A robot's base has a lid in two halves; this is the front one. Technicians lift it off by hand to reach plugs and screws, while the robot's feet stay bolted down.

Datum: base centre, on the flush top of plate and skirt; x left, y rearward, mm.
1. It covers the skirt's opening, 404 wide, with its front at y -370, bowed R470, corners R70.
2. A scanner head, 34 across, stands at (222,-320).
3. A stop-button well, 18 deep, opens at x ±45, y -218 to -100, corners R6. Its button, 30 across, stands at (0,-178).
4. Feet 116 x 216, corners R8, stand at (±95,170). The rear half begins at y 170.3.
5. Magnets lie 3 below the surface in 8.2 mm holes at (±170,-280) and (±180,150).
6. It bears a leaning hand, indoors.
7. 30 a year.

Because the feet stay in place, the lid is parted on the line through their middles. This half ends 0.3 mm short of that line and has two notches, which leave 0.5 mm round each foot.

It is flat, so it is laser-cut from 3 mm 5052 sheet. It weighs about 1.5 kg, where steel of the same thickness would weigh about 4.5 kg, and it has to be lifted by hand.

The outline laps 10 mm over the skirt's edge and hides the joint. Its corners have a radius of 80 mm, which passes the scanner head with about 2.5 mm to spare. An opening of the well's own size would leave nothing to lift the lid by: its outer edge lies flat on the skirt, and the opening would be flush with the well's walls. So the opening ends at y -115 instead of -100, and a lip of 15 mm stands out over the well. Fingertips have 18 mm of height under the lip, and 48 mm between it and the button.

The sheet needs no holes for fixing. Magnets 3 mm thick can be glued to its flat underside; they drop into the plate's holes, meet the fixed magnets there and keep the lid from sliding.

CAD program (CadQuery, mm):

```python
"""Deck."""

import math
import cadquery as cq

ANKLE_Y = 170
BASE_BOW = 480
RIM_Z = 165
DECK_X, DECK_Y, DECK_CORNER, DECK = 212, 380, 80, 3
WELL_X = 45
WELL_Y = (-218, -100)
DECK_LIP = 15  # stands out over the well's rear end, for fingertips to lift the lid by
FOOT_X = 95
FOOT_W = 116
FOOT_L = 216


def make_deck():
    """Parted between the feet: each half lifts off its magnets, over the plugs and screws of the electrics.
    Here z is measured from the floor; the brief's datum lies at RIM_Z."""
    plane = cq.Workplane("XY", origin=(0, 0, RIM_Z))
    parting_y = ANKLE_Y - 0.3
    corner_y = BASE_BOW - DECK_Y - math.sqrt(BASE_BOW**2 - DECK_X**2)
    deck = (
        plane.moveTo(-DECK_X, parting_y)
        .lineTo(-DECK_X, corner_y)
        .threePointArc((0, -DECK_Y), (DECK_X, corner_y))
        .lineTo(DECK_X, parting_y)
        .close()
        .extrude(DECK)
        .edges("|Z")
        .edges("<Y")
        .fillet(DECK_CORNER)
    )
    well_end = WELL_Y[1] - DECK_LIP
    well = (
        plane.center(0, (WELL_Y[0] + well_end) / 2)
        .rect(2 * WELL_X, well_end - WELL_Y[0])
        .extrude(DECK)
        .edges("|Z")
        .fillet(6)
    )
    feet = (
        plane.pushPoints([(s * FOOT_X, ANKLE_Y) for s in (1, -1)])
        .rect(FOOT_W + 1, FOOT_L + 1)
        .extrude(DECK)
        .edges("|Z")
        .fillet(8.5)
    )
    return deck.cut(well).cut(feet)


result = make_deck()
```
